One of these bases on each upright of a press brake guides the back gauge, 600 a year in all; it lies in a flat milled seat, 966 mm long and 290 high, and must keep its rail straight and parallel to the other side's. From the seat's lower rear corner, forward and up: a size 25 rail has 14 M6 screws at 60 mm pitch from (30, 235); ball screw supports have M8 at 99, 915 and 934, heights 85 and 155; end stops have M10 at (120, 180) and (920, 180); switch brackets have M6 at 140 ±22 and 800 ±22, height 25. A sheet's bump loads each of the rail's two runners with 6 kN, and the ball screw pushes with up to 3.3 kN.

The rail is only as straight as the face beneath it, and that face is only as true as the one on the seat. So the base is a plain plate with both faces ground, 18.5 mm thick. It is cut by laser from S235; nothing here needs a stronger steel.

At 946 x 270 mm it leaves 10 mm to the seat's edges all round, clear of the cutter's corner radii. Eight M12 screws in 13.5 mm holes hold it, and two 10 mm dowels keep its place.

All holes go right through. Either face can then carry the rail, and one piece serves the left and the right upright, although their hole patterns are mirror images. It also gives each thread the full 18.5 mm, about three diameters for the rail's M6 screws.

CAD program (FreeCAD, mm):

```python
"""Gauge base.

x runs through the plate from its middle, y forward and z up, both from the machine's origin: the seat's lower rear corner lies at y = 330, z = 440.
"""

import FreeCAD as App
import Part
from FreeCAD import Vector

X = Vector(1, 0, 0)
SIDES = (-1, 1)
GAUGE_TRAVEL = 610
GAUGE_MID = 800
RUNNER_Y = (-100, 0)
GUIDEWAY_Y = GAUGE_MID + sum(RUNNER_Y) / 2
BASE_T, BASE_Y, BASE_Z = 18.5, (340, 1286), (450, 720)
BASE_BOLTS = [(y, z) for y in (375, 560, 870, 1180) for z in (490, 615)]
BASE_DOWELS = [(y, 490) for y in (620, 1060)]
GUIDEWAY_Z, SCREW_Z, SCREW_Y = 675, 560, 1235
CARRIAGE_Y = (-30, 130)
BUFFER_D = 30
GAUGE_STOPS = tuple(GAUGE_MID + s * (GAUGE_TRAVEL + BUFFER_D) / 2 + y for s, y in zip(SIDES, CARRIAGE_Y))
NUT_BLOCK = (30, 60, 80)
GAUGE_STOP_Z, GAUGE_SWITCH_Z, OVERTRAVEL = 620, 465, 5  # the carriage's foot covers each end switch so far before the buffer
GAUGE_SWITCH_Y = tuple(GAUGE_MID + s * ((GAUGE_TRAVEL + NUT_BLOCK[1]) / 2 - OVERTRAVEL) for s in SIDES)
GAUGE_GUIDE_L = 820  # rail length; cut to order
BALL_SCREW_LT = 800  # threaded length; cut to order


def drill(shape, points, way, d, depth):
    return shape.cut([Part.makeCylinder(d / 2, depth, Vector(*p), way) for p in points])


def rail_holes(length):
    count = int((length - 16) // 60) + 1
    return [60 * (k - (count - 1) / 2) for k in range(count)]


def support_holes():
    """y and z of the screws in both ball screw supports."""
    return [(y, SCREW_Z + s * 35) for y in (SCREW_Y + 10, SCREW_Y + 29, SCREW_Y - BALL_SCREW_LT - 6) for s in SIDES]


def make_gauge_base():
    """All holes go through, so that it serves both sides."""
    x = -BASE_T / 2
    base = Part.makeBox(BASE_T, BASE_Y[1] - BASE_Y[0], BASE_Z[1] - BASE_Z[0], Vector(x, BASE_Y[0], BASE_Z[0]))
    base = drill(base, [(x, y, z) for y, z in BASE_BOLTS], X, 13.5, BASE_T)
    base = drill(base, [(x, GUIDEWAY_Y + y, GUIDEWAY_Z) for y in rail_holes(GAUGE_GUIDE_L)] + [(x, y + s * 22, GAUGE_SWITCH_Z) for y in GAUGE_SWITCH_Y for s in SIDES], X, 6, BASE_T)
    base = drill(base, [(x, y, z) for y, z in support_holes()], X, 8, BASE_T)
    base = drill(base, [(x, y, GAUGE_STOP_Z) for y in GAUGE_STOPS], X, 10, BASE_T)
    base = drill(base, [(x, y, z) for y, z in BASE_DOWELS], X, 10, BASE_T)
    return base


result = make_gauge_base()
Part.show(result)
```
